The front axle beam of a small load carrier hangs under the two frame rails, and a post on each side joins them by welding. Heights are from the floor. The rail is 50 × 50 × 2 square steel tube with its underside at 263. The beam is 50 wide, fore and aft, with its top at 232. Both surfaces are closed where the post meets them.

The posts stand 235 mm from the vehicle's middle and the wheels 485. At worst one wheel carries 880 N, which puts 1.35 kN down through the nearer post. A kerb can push that wheel back as hard, which puts 1.35 kN on the post lengthwise, 51 mm below the rail. Rain and mud reach it. We need 200 a year.

The gap settles the height: 263 − 232 = 31 mm. I use the rail's own section, 50 × 50 × 2 in S235, because two of its walls then stand under the rail's sides and two over the beam's, where the rounded corners leave a groove for the weld.

The load is small for it. The lengthwise push bends the top weld with 1.35 kN × 51 mm = 69 N m, about 12 MPa on this section, and the vertical load adds about 4 MPa. A thinner wall would do, but it would be a second tube to stock and harder to weld.

Each post is sawn square and tumbled to take off the burr. Rail and beam close both its ends, so a 5 mm hole at mid-height in one wall lets the hot air out while the last weld is made. Left open, it would let in rain, which would stand 13 mm deep, up to the hole's lower edge, and rust the post from inside. So I have the hole filled with polyurethane sealant once the frame is welded, coated and dry inside.

CAD program (CadQuery, mm):

```python
"""Axle post. It stands on z = 0, the beam's top, which is 232 above the floor; +y points to the rear."""

import cadquery as cq

FRAME_TOP = 313
TUBE, TUBE_WALL, TUBE_R = 50, 2, 4
FRAME_BOTTOM = FRAME_TOP - TUBE

BEAM_Z = 212
BEAM_H = 40
POST_H = FRAME_BOTTOM - BEAM_Z - BEAM_H / 2

bore = (
    cq.Workplane("XY")
    .rect(TUBE - 2 * TUBE_WALL, TUBE - 2 * TUBE_WALL)
    .extrude(POST_H)
    .edges("|Z")
    .fillet(TUBE_R - TUBE_WALL)
)
vent = cq.Workplane("XZ", origin=(0, TUBE / 2, POST_H / 2)).circle(5 / 2).extrude(6)

post = (
    cq.Workplane("XY")
    .rect(TUBE, TUBE)
    .extrude(POST_H)
    .edges("|Z")
    .fillet(TUBE_R)
    .cut(bore)
    .cut(vent)  # vent, filled with sealant once the frame is coated
)

result = post
```
